Rollers in pairs guide a rubber track where no road wheel presses on it.

- Datum: the outer face of the axle's bearing, with z outward.
- The axle is 12 mm, ends at z 21 and has an M6 thread in its end.
- A sleeve, 16 mm across, fills z 0 to 7. The roller is clamped against it.
- The bearing hub's nose, 33.6 mm across, reaches to z 6 and doesn't turn.
- The track's inside runs 37.5 mm from the axis. Its guide lugs end at z 0, its edge is at z 40.
- Load: up to 370 N when the machine's front climbs a root. About 4 turns a second.
- Grit, mud and water. Nothing may stand out beyond the track.
- 800 a year.

The track fixes the diameter at 75 mm. I let the tread run from z 2 to 36: it clears the guide lugs by 2 mm and stays inside the track's edge.

A recess of 36 mm in the back lets the roller reach over the hub's nose. They overlap by 4 mm with 1.2 mm between them, which keeps coarse dirt off the seal. The recess's floor bears on the sleeve at z 7.

The bore is 12.06 mm, a sliding fit, and ends at z 22, so the screw pulls the roller onto the sleeve before the axle touches bottom. The screw bears on a floor 4 mm thick.

A conical dish, 10 mm deep, takes weight out of the face and hides the screw's head inside the tread's width.

Everything is round, so two turning operations make it from 6061 bar. With 800 a year I avoid spokes and any milling. It is anodised against wear, with the bore masked to keep its fit.

The model, in CadQuery:

```python
"""Roller."""

import cadquery as cq

CLEAR = {2.5: 2.9, 3: 3.4, 4: 4.5, 5: 5.5, 6: 6.6, 8: 9, 10: 11}
PLATE_T = 6
FRAME_GAP = 58
WHEEL_IN, WHEEL_W = 37, 34
ROLLER_D = 75
ROLLER_DISH = (66, 22, 12)
HUB_L = FRAME_GAP + 2 * PLATE_T
SLEEVE_L = 7
WHEEL_RECESS = 36
AXLE_D = 12
AXLE_SEAT = 22

WHEEL_BACK = WHEEL_IN - HUB_L / 2


def wheel_blank(d, relief=0.0, c=1):
    """A wheel's section; z counts from the bearing, and the floor of the recess bears on the seal sleeve."""
    back, face = WHEEL_BACK + relief, WHEEL_BACK + WHEEL_W
    return [
        (AXLE_D / 2 + 0.03, SLEEVE_L),
        (WHEEL_RECESS / 2, SLEEVE_L),
        (WHEEL_RECESS / 2, back),
        (d / 2 - c, back),
        (d / 2, back + c),
        (d / 2, face - c),
        (d / 2 - c, face),
    ], face


outside, face = wheel_blank(ROLLER_D)
mouth, floor, depth = ROLLER_DISH
roller = (
    cq.Workplane("XZ")
    .polyline(
        outside
        + [
            (mouth / 2, face),
            (floor / 2, face - depth + 2),
            (CLEAR[6] / 2, face - depth + 2),
            (CLEAR[6] / 2, AXLE_SEAT),
            (outside[0][0], AXLE_SEAT),
        ]
    )
    .close()
    .revolve(360, (0, 0, 0), (0, 1, 0))
)

result = roller
```
